Small markers on the outside of a black frame rack let operators count its levels by eye or by gloved touch. Datum: the side wall's outer face.
- Each marker sits 10 mm from the wall's front edge, with the next one 20 mm above.
- Directly behind it, the floor of a frame slot lies 2.25 mm below the outer face. The slot must stay unbroken, with about 1 mm of metal left.
- The wall may be bored to suit, but nothing may stick into the slot.
- It carries no load beyond knocks and wiping, and must not snag gloves.
- Deionised water and isopropanol reach it, at 15 to 60 °C. No paint.
- 7,200 are needed a year.

Bright metal on a black wall shows without paint, so the marker is 6061-T6, left in its own colour. A round shape can be turned and parted from bar in one chucking, which suits 7,200 a year.

The wall behind is too thin for a screw or a press fit, so the button is bonded. Its spigot is 7.9 mm across and only 1.1 mm long. With 0.1 mm below it for adhesive, 1.05 mm of the slot's floor stays whole.

The 12 mm head covers the joint, but isopropanol would creep under it if it lay dry on the wall. So the epoxy is spread under the head too, out to its rim, and wiping fluid meets only a thin edge of it. The head leaves 4 mm to the wall's edge and 8 mm to the next button, so each one can be felt by itself. It stands 2 mm proud, with a 1 mm radius so gloves slide over it. A dish 7 mm wide and 0.5 mm deep gives the fingertip something to find.

The part in OpenSCAD (millimetres):

```openscad
// Button. Origin under the head; the spigot points to -z.

$fn = 96;

BUTTON_D = 12;
BUTTON_H = 2;
BUTTON_R = 1;
DISH_D = 7;
DISH_DEPTH = 0.5;
SPIGOT_D = 7.9;
SPIGOT_L = 1.1;

eps = 0.01;

// Head with a rounded top edge
module head() {
    rotate_extrude()
        hull() {
            square([BUTTON_D / 2, BUTTON_H - BUTTON_R]);
            square([BUTTON_D / 2 - BUTTON_R, BUTTON_H]);
            translate([BUTTON_D / 2 - BUTTON_R, BUTTON_H - BUTTON_R])
                circle(r = BUTTON_R);
        }
}

difference() {
    union() {
        head();
        translate([0, 0, -SPIGOT_L])
            cylinder(d = SPIGOT_D, h = SPIGOT_L + eps);
    }
    translate([0, 0, BUTTON_H - DISH_DEPTH])
        cylinder(d = DISH_D, h = DISH_DEPTH + eps);
}
```
